- Lower end of a large hollow spindle that carries a welding table.
- Above it: the spindle tube, 547 mm outside and 483 mm bore. The nose becomes one piece with it, and the 483 mm passage stays clear.
- Round it: the inner ring of a tapered roller bearing, bore 558.8 mm, width 76.2 mm. The ring must slide along the nose while the preload is set.
- Below it: a 3 mm shim and a clamping washer with twelve holes for M20 bolts on a 521 mm circle. The bolts reach 41 mm into the nose.
- Load: about 830 kN across the bearing. With the table facing 45° down, the washer pulls with about 650 kN.
- The lathe swings only 350 mm. Four a year.

The nose is a short ring: 558.78 mm outside, 483 mm bore and 75.7 mm long. That nearly fills the bearing's width, so the ring is carried along almost all of its seat. The outside is 0.02 mm under the bearing's bore, a sliding fit, so the washer can push the ring home and set the preload.

It is too large for the lathe. The blank is cut from 76 mm plate, screwed to the machine's table through four 9 mm holes, and milled round. After it is welded to the tube, the seat is ground true. S355 welds well, and the bearing's ring supplies the hard surface.

Twelve M20 threads, 50 mm deep, take the washer's bolts. Each bolt carries 650/12 = 54 kN, or 221 MPa on its 245 mm². The circle runs down the middle of the 38 mm wall and leaves about 9 mm on each side of the thread. A 1.5 mm chamfer at the foot leads the bearing on.

The part in build123d (millimetres):

```python
"""Spindle nose."""

from math import cos, radians, sin
from build123d import *

T76 = 76.2
PITCH = {3: 0.5, 5: 0.8, 6: 1, 8: 1.25, 10: 1.5, 12: 1.75, 16: 2, 20: 2.5, 24: 3, 42: 4.5}  # ISO 261 coarse threads
BORE_LEAD = 1.5
SKIM = 0.5  # ground off a plate's face; the grinder takes no more
HOLD_D = 9  # holes by which a ring is screwed to the router's or mill's table
SPINDLE_D, SPINDLE_BORE, SPINDLE_PCD, SPINDLE_BOLTS = 558.8, 483, 521, 12
MAIN_SLIDE = 0.02
RING_T = T76 - SKIM  # the nose's length, once ground


def polar(radius, angle, centre=(0, 0)):
    return centre[0] + radius * cos(radians(angle)), centre[1] + radius * sin(radians(angle))


def circle_of(diameter, count, start=0, centre=(0, 0)):
    return [polar(diameter / 2, start + 360 * k / count, centre) for k in range(count)]


SPINDLE_HOLDS = circle_of(SPINDLE_PCD, 4, 45)


def holes(points, diameter):
    """Through holes along Z."""
    with Locations(*points):
        Hole(diameter / 2)


def tapped(face, points, size, depth):
    """Blind tapped holes into a face, drilled two pitches deeper than the thread."""
    with Locations(*[face * Pos(*p) for p in points]):
        Hole(size / 2, depth)
        Hole((size - PITCH[size]) / 2, depth + 2 * PITCH[size])


def turned(profile, mode=Mode.ADD):
    """An outline of (radius, z), revolved about Z."""
    with BuildSketch(Plane.XZ) as outline:
        Polygon(*profile, align=None)
    revolve(outline.sketch, Axis.Z, mode=mode)


def journal_ring(outside, bore, length, lead):
    """A ring on z = 0 with a lead-in at the foot of its outside."""
    r = outside / 2
    turned([(bore / 2, 0), (r - lead, 0), (r, lead), (r, length), (bore / 2, length)])


with BuildPart() as part:
    journal_ring(SPINDLE_D - MAIN_SLIDE, SPINDLE_BORE, RING_T, BORE_LEAD)
    holes(SPINDLE_HOLDS, HOLD_D)
    tapped(Rot(180, 0, 0), circle_of(SPINDLE_PCD, SPINDLE_BOLTS), 20, 50)

result = part.part
```
